This housing holds oil, a worm and its wheel for a linear actuator's drive; 400 are needed a year. From the wheel's centre, the 50.5 mm wheel has 76 mm side covers with 51.96 mm spigots, on faces 23 mm to each side; on a 64 mm circle they have M5 through bolts at 0, 180, 240 and 300 degrees and M4 screws at 30, 150 and 270. The worm, 22.8 mm across, lies 33 mm above, with x along it: thrust bearings of 30 mm outside diameter from x = -41 to -23, held at -23 against 1,700 N, a 37 mm bearing from 37 to 44, an end cover at -48 with four M4 at ±19.5 mm each way, and a 68 mm motor adapter at 47 with four M5 on a 58 mm circle, 35 degrees either side of vertical.

Two crossing bores inside a rounded body would waste much metal if cut from solid, and 400 a year is few for a die. The case is sand-cast in A356, then bored and faced. The drum tapers 1.5 degrees both ways from the plane of the worm's axis, where the mould parts. The end cover's flange must draw from that mould too. With the cover's own outline it would not: between its upper two lugs, and between its lower two, that outline, measured straight up or down from the level of the worm's axis, dips to 21.8 mm and rises again to 25 mm, so 3.2 mm of lug would catch the sand. Both hollows are therefore filled, from 25 mm at the lugs to 25.5 mm at the parting plane. The backs of both flanges have the same 1.5 degrees, which thickens them by 0.9 mm at most.

A 52 mm bore lets the wheel in from either side and centres both covers. The drum is 76 mm across, so its wall is 12 mm and a 5.5 mm bolt hole keeps 3.25 mm on each side.

The worm's bore is 30 mm right through, which passes the worm and seats the thrust bearings in one cut; the rear is opened to 37 mm. A 31.4 mm groove takes a retaining ring. Its 0.7 mm shoulder has about 67 mm², so 1,700 N presses it with 25 MPa. The tube is 42 mm outside and swells to 48 mm before a 68 mm flange, in which the larger bearing sits. An M8 x 1 hole underneath serves for oil.

The part in build123d (millimetres):

```python
"""Gear case, from the wheel's centre: x along the worm, y up, z along the wheel's axis."""

import math
from build123d import *

CBORE = {4: (4.5, 8, 4.3), 5: (5.5, 9.5, 5.3), 6: (6.6, 11, 6.5), 8: (9, 14, 8.3)}  # ISO 4762: hole, counterbore, depth
PITCH = {3: 0.5, 4: 0.7, 5: 0.8, 6: 1, 8: 1.25, 10: 1.5}
CLIP_W = 1.3
B7200 = (10, 30, 9, 18)
B6805 = (25, 37, 7, 28.8)
CENTRES = 33
WORM_L = 26
WORM_HUB_L = 10
THRUST_TO = -WORM_L / 2 - WORM_HUB_L
RING_GROOVE, RING_T = 31.4, 1.2  # DIN 472
REAR_BEARING = 37
DRUM_D, DRUM_W, DRUM_BORE, TUBE_D, CAST_DRAFT = 76, 46, 52, 42, 1.5
SWELL_D, SWELL_FROM = 48, 24  # the tube swells before the motor's flange
CASE_FRONT, CASE_REAR, FRONT_T, REAR_T, REAR_D, CAST_R = -48, 47, 6, 10, 68, 2
COVER_ROOM = DRUM_D + 2
LOBE_D, LUG, LUG_D, LUG_BLEND = 49, 19.5, 11, 4.5
BOLT_CIRCLE = 32
THROUGH_BOLTS = (0, 180, 240, 300)
SIDE_SCREWS = (30, 150, 270)
FLANGE_BOLT_R, FLANGE_BOLTS, FLANGE_THREAD = 29, (55, 125, 235, 305), 12  # M5 threads for the motor adapter's screws
UP, DOWN = (Align.CENTER, Align.CENTER, Align.MIN), (Align.CENTER, Align.CENTER, Align.MAX)


def polar(radius, angles):
    return [(radius * math.cos(math.radians(a)), radius * math.sin(math.radians(a))) for a in angles]


def at(points, z):
    return Locations(*[(x, y, z) for x, y in points])


def facing(origin, normal):
    """A place on a face whose outward normal is given."""
    return Plane(origin, z_dir=normal).location


def outline(points, plane=Plane.XY):
    with BuildSketch(plane) as sketch:
        Polygon(*points, align=None)
    return sketch.sketch


def half_section(points):
    """Radius and height of a round piece about Z."""
    return outline(points, Plane.XZ)


def hole(d, depth):
    Cylinder(d / 2, depth, align=DOWN, mode=Mode.SUBTRACT)


def lead_in(d, size=0.5):
    Cone(d / 2, d / 2 + size, size, align=DOWN, mode=Mode.SUBTRACT)


def tapped(size, depth):
    """A blind thread, drilled two pitches deeper."""
    hole(size, depth)
    hole(size - PITCH[size], depth + 2 * PITCH[size])


LUGS = [(i * LUG, j * LUG) for i in (-1, 1) for j in (-1, 1)]
ALONG_WORM = Plane((0, CENTRES, 0), x_dir=(0, 0, -1), z_dir=(1, 0, 0))


def lobes():
    """Outline of the end cover; the flange under it has the hollows filled."""
    with BuildSketch() as sketch:
        Circle(LOBE_D / 2)
        with Locations(*LUGS):
            Circle(LUG_D / 2)
        fillet([v for v in sketch.vertices() if abs(math.hypot(v.X, v.Y) - LOBE_D / 2) < 0.01 and abs(v.Y) > 1], LUG_BLEND)
    return sketch.sketch


def flanges():
    """The end cover's and the motor's, as they draw from the mould: hollows between the lugs filled, backs tapered from the parting plane."""
    slope, top, edge = math.tan(math.radians(CAST_DRAFT)), LUG + LUG_D / 2, REAR_D / 2 + CAST_R
    front, rear = CASE_FRONT + FRONT_T, CASE_REAR - REAR_T
    fill = [(LUG, top), (0, top + LUG * slope), (-LUG, top)]
    with BuildSketch() as lobed:
        add(lobes())
        Polygon(*fill, *[(-x, -y) for x, y in fill], align=None)
    with BuildPart() as pair:
        extrude(ALONG_WORM.offset(CASE_FRONT) * lobed.sketch, 2 * FRONT_T, dir=(1, 0, 0))
        with BuildSketch(ALONG_WORM.offset(CASE_REAR)):
            Circle(REAR_D / 2)
        extrude(amount=-2 * REAR_T)
        sand = [(front, -edge), (rear, -edge), (rear - edge * slope, 0), (rear, edge), (front, edge), (front + edge * slope, 0)]  # between the two backs
        extrude(outline(sand, Plane.XZ.offset(REAR_D)), 3 * REAR_D, dir=(0, 1, 0), mode=Mode.SUBTRACT)
    return pair.part


def case_body(stock=0):
    """Drum, worm tube and both flanges as cast, with stock on the drum's faces."""
    half, r = DRUM_W / 2 + stock, DRUM_D / 2
    crown = DRUM_W / 2 * math.tan(math.radians(CAST_DRAFT))
    edge = r - stock * math.tan(math.radians(CAST_DRAFT))
    with BuildPart() as body:
        revolve(half_section([(0, -half), (edge, -half), (r + crown, 0), (edge, half), (0, half)]), Axis.Z)
        with BuildSketch(Plane.XY.shift_origin((0, CENTRES, 0))) as tube:
            front, rear = CASE_FRONT + FRONT_T, CASE_REAR - REAR_T
            slope = (SWELL_D - TUBE_D) / 2
            Polygon((CASE_FRONT, 0), (CASE_REAR, 0), (CASE_REAR, REAR_D / 2), (rear, REAR_D / 2), (rear, SWELL_D / 2), (SWELL_FROM, SWELL_D / 2), (SWELL_FROM - slope, TUBE_D / 2),
                    (front, TUBE_D / 2), (front, LOBE_D / 2), (CASE_FRONT, LOBE_D / 2), align=None)
            fillet([v for v in tube.vertices() if min(abs(v.Y - d / 2) for d in (TUBE_D, SWELL_D)) < 0.01], CAST_R - 0.1)
        revolve(axis=Axis((0, CENTRES, 0), (1, 0, 0)))
        with BuildSketch(ALONG_WORM.offset(CASE_REAR - REAR_T)):  # web between drum and flange
            Circle(REAR_D / 2)
            with Locations((0, -REAR_D / 2)):
                Rectangle(DRUM_W - 1, REAR_D - 10, mode=Mode.INTERSECT)
        extrude(amount=-CASE_REAR / 2)
        add(flanges())
    return body.part


with BuildPart() as case:
    add(case_body())
    for s in (-1, 1):
        with Locations(facing((0, 0, s * DRUM_W / 2), (0, 0, s))):
            Cylinder(COVER_ROOM / 2, REAR_D, align=UP, mode=Mode.SUBTRACT)
            hole(DRUM_BORE, DRUM_W)
            lead_in(DRUM_BORE)
        with Locations(*[facing((x, y, s * DRUM_W / 2), (0, 0, s)) for x, y in polar(BOLT_CIRCLE, SIDE_SCREWS)]):
            tapped(4, 9)
    with at(polar(BOLT_CIRCLE, THROUGH_BOLTS), DRUM_W / 2):
        hole(CBORE[5][0], DRUM_W)
    with Locations(ALONG_WORM.offset(CASE_REAR)):
        hole(B7200[1], CASE_REAR - CASE_FRONT)
        hole(B6805[1], CASE_REAR - REAR_BEARING + 1)
        lead_in(B6805[1])
        with Locations(*polar(FLANGE_BOLT_R, FLANGE_BOLTS)):
            tapped(5, FLANGE_THREAD)
    with Locations(ALONG_WORM.offset(THRUST_TO + RING_T)):
        hole(RING_GROOVE, CLIP_W)
    with Locations(ALONG_WORM.offset(CASE_FRONT).location * Rot(X=180)):
        lead_in(B7200[1])
        with Locations(*LUGS):
            hole(4, FRONT_T + 1)  # through the tapered back
    with Locations(facing((0, -DRUM_D / 2 - 1, 0), (0, -1, 0))):  # M8 x 1 for the oil plug
        hole(8, DRUM_D / 2 - DRUM_BORE / 2 + 3)

result = case.part
```
